- Centre tube of a stool's base. Four legs are welded round it, and a 37.8 mm column slides through it on two guide bushes.
- Heights are from the hub's lower end.
- One bush in each end: body 41.04 mm across and 16 long, flange 44 across, and a snap barb 41.7 across, 9 to 11 mm behind the flange. The bores are centred 6 mm inside the lower end and 7 mm inside the upper.
- Bush centres at least 90 mm apart.
- Legs at 90°, each about 28 mm wide, welded from 27 to 72 mm up. Brackets front and back, welded from 28 to 60 mm.
- No longer than 125 mm, or the column loses travel.
- Load: 127 N m from an off-centre sitter, as a side force at each bush.
- Dry rooms. 3,000 a year.

The bushes must stay round and in line after seven pieces have been welded to the outside, so seats and welds are kept apart. The hub is S355 tube, 44.45 × 2.4 mm, sawn to 111 mm. This puts the bush centres 98 mm apart, and the side force at each is 127,000/98 ≈ 1.3 kN.

Each end is faced and bored 41 mm for a depth of 17 mm, 1 mm more than the bush needs. The seats end 17 and 94 mm up, at least 10 mm from the weld band. Between them the tube's own 39.65 mm bore clears the column by 0.9 mm all round.

A lead-in from 42 mm squeezes the barb as it enters. It then springs into a 41.8 mm notch, where 1.3 mm of wall is left. All this turning is done on the plain tube, before welding.

CAD program (OpenSCAD, mm):

```openscad
// Hub.

$fn = 96;

hub_d = 44.45;
hub_len = 111;
hub_wall = 2.4;
bush_d = 41;
bush_seat = 17;
lead_d = 42;  // lead-in for the barb
lead_len = 1.5;
notch_d = 41.8;
notch_at = 8.8;
notch_w = 3.15;

eps = 0.01;

module socket() {
    rotate_extrude()
        polygon([
            [0, -eps],
            [lead_d / 2, -eps],
            [lead_d / 2, 0],
            [bush_d / 2, lead_len],
            [bush_d / 2, notch_at],
            [notch_d / 2, notch_at],
            [notch_d / 2, notch_at + notch_w],
            [bush_d / 2, notch_at + notch_w],
            [bush_d / 2, bush_seat],
            [0, bush_seat]
        ]);
}

module hub() {
    difference() {
        cylinder(d = hub_d, h = hub_len);
        translate([0, 0, -eps])
            cylinder(r = hub_d / 2 - hub_wall, h = hub_len + 2 * eps);
        socket();
        translate([0, 0, hub_len])
            mirror([0, 0, 1])
                socket();
    }
}

hub();
```
